We need the bracket that hangs a 443 mm wide case from the front posts of a 19-inch rack, one on each side, 40,000 a year.

Take the case's front corner at half its height as datum, with x outward and y to the rear.
- Case side: flat, with M3 threads at y = 9 and 34, 12.5 above and below the datum.
- Rack: screws M6 at x = 11.05, 31.75 apart in height. The face must end at x = 19.8.
- The rack's opening leaves 3.5 mm beside the case for bracket and screw heads together. Height is at most 44.4.

Each side carries 25 N downwards and a moment of 4 N·m that tips the case's rear down. Indoor air; the part is in plain view.

The tipping moment sizes this part. It loads each rack screw with 4,000 / 31.75 = 126 N, 9.05 mm outside the flank. On half the height of a 43.6 mm flange, 2 mm thick, that is 126 x 9.05 / 14.5 = 78 MPa, which galvanised steel sheet bears easily. At 1 mm it would be about 350 MPa.

So it is one stamped L of 2 mm steel, powder coated, with an inside bend radius of 2. The flank runs 43.5 back, past the second pair of screws. Those four holes are countersunk: a pan head of 2.4 on 2 mm of steel would need 4.4 of the 3.5 available.

The rack holes are slots 10 x 7, which give an M6 screw 2 mm of play sideways and 0.5 in height. Everything is symmetrical about half height, so the same piece turned over fits the other side. The free corners are rounded to 2 mm for the hands.

The part in FreeCAD (millimetres):

```python
"""Rack ear. The right ear, from the case's front corner at half its height; turned over it is the left one."""

import FreeCAD as App
import Part
from FreeCAD import Vector

W = 443
CSK_D, CSK_HOLE = 5.5, 4.2  # seat of the undercut countersunk screws
RACK_W, RACK_H, RACK_HOLES, RACK_SLOT = 482.6, 43.6, (465.1, 31.75), (10, 7)
EAR_T, EAR_L = 2, 43.5
EAR_HOLES = [(y, z) for y in (9, 34) for z in (-12.5, 12.5)]

tip = (RACK_W - W) / 2
bend = 2 * EAR_T  # outside bend radius; the inside one is EAR_T

bottom = -RACK_H / 2
center = Vector(bend, bend, bottom)
up = Vector(0, 0, 1)
flange = Part.makePolygon([
    Vector(bend, 0, bottom),
    Vector(tip, 0, bottom),
    Vector(tip, EAR_T, bottom),
    Vector(bend, EAR_T, bottom),
])
wall = Part.makePolygon([
    Vector(EAR_T, bend, bottom),
    Vector(EAR_T, EAR_L, bottom),
    Vector(0, EAR_L, bottom),
    Vector(0, bend, bottom),
])
outside = Part.makeCircle(bend, center, up, 180, 270)
inside = Part.makeCircle(EAR_T, center, up, 180, 270)
profile = Part.Wire([outside] + flange.Edges + [inside] + wall.Edges)
ear = Part.Face(profile).extrude(Vector(0, 0, RACK_H))

corners = []
for edge in ear.Edges:
    c = edge.CenterOfMass
    at_end = abs(c.x - tip) < 1e-6 or abs(c.y - EAR_L) < 1e-6
    if at_end and abs(abs(c.z) - RACK_H / 2) < 1e-6:
        corners.append(edge)
ear = ear.makeFillet(2, corners)

slots = []
x = (RACK_HOLES[0] - W) / 2
r = RACK_SLOT[1] / 2
s = RACK_SLOT[0] / 2 - r
for side in (-1, 1):
    z = side * RACK_HOLES[1] / 2
    a, b = Vector(x - s, 0, z - r), Vector(x + s, 0, z - r)
    c, d = Vector(x + s, 0, z + r), Vector(x - s, 0, z + r)
    outline = Part.Wire([
        Part.makeLine(a, b),
        Part.Arc(b, Vector(x + s + r, 0, z), c).toShape(),
        Part.makeLine(c, d),
        Part.Arc(d, Vector(x - s - r, 0, z), a).toShape(),
    ])
    slots.append(Part.Face(outline).extrude(Vector(0, EAR_T, 0)))
ear = ear.cut(slots)

csk_depth = (CSK_D - CSK_HOLE) / 2
for y, z in EAR_HOLES:
    hole = Part.makeCylinder(CSK_HOLE / 2, EAR_T, Vector(0, y, z), Vector(1, 0, 0))
    seat = Part.makeCone(
        CSK_HOLE / 2, CSK_D / 2, csk_depth, Vector(EAR_T - csk_depth, y, z), Vector(1, 0, 0)
    )
    ear = ear.cut(hole).cut(seat)

result = ear
Part.show(result)
```
